The robot's overview camera sits in a round plastic pod, and you are designing the front that closes it and holds its window.

The pod's front edge is the datum: 100 mm outside, 94 inside, with four M3 threaded inserts on an 88 mm circle, at 45° to the vertical, in bosses 9 mm across that end flush with the edge. The window is a glass disc, 61.8 mm across and 3 thick. The lens lies on the pod's axis, 34 mm across, with its front 2 mm behind the datum. Its view must stay clear to 40° off the axis on every side.

The pod rides at the top of a mast, so it is the first thing to meet a door frame or a branch. It must keep out dust and water jets. We make 40 robots a year, with one of these each.

The front takes the knocks, so it is a solid ring of 6061-T6, turned, 14 mm deep. It stands 11 mm proud of the glass, and its outer edge is rounded to 5 mm so that it glances off.

The window drops in from behind into a seat 3 mm deep and is bonded against a lip 3 mm wide. It ends flush with the back face, and the pod's edge can be bedded in sealant. The screw holes open inside that edge, so the faces of the four bosses must be bedded too, all round each hole.

The opening is 56 mm at the glass and flares to 76 at the front. A ray from the lens's rim to the front edge leaves at atan((38 - 17) / 16) = 53°, so the 40° view is not clipped.

The four screw holes are counterbored 8 mm deep. The heads lie well below the front, and M3 × 12 screws reach 6 mm into the inserts. Between counterbore and flare 3 mm of metal remain.

The part in CadQuery (millimetres):

```python
"""Pod bezel."""

import cadquery as cq

CLEAR = {2: 2.4, 2.5: 2.9, 3: 3.4, 4: 4.5, 5: 5.5, 6: 6.6, 8: 9}
POD_D = 100
POD_CIRCLE = 88

r = POD_D / 2
bezel = (
    cq.Workplane("XZ")
    .moveTo(31, 0)
    .lineTo(r, 0)
    .lineTo(r, 14 - 5)
    .tangentArcPoint((r - 5, 14), relative=False)
    .lineTo(38, 14)
    .lineTo(28, 5)
    .lineTo(28, 3)
    .lineTo(31, 3)
    .close()
    .revolve(360, (0, 0), (0, 1))
)
bezel = (
    bezel.copyWorkplane(cq.Workplane("XY", origin=(0, 0, 14)))
    .polarArray(POD_CIRCLE / 2, 45, 360, 4)
    .cboreHole(CLEAR[3], 6, 14 - 6)
)

result = bezel
```
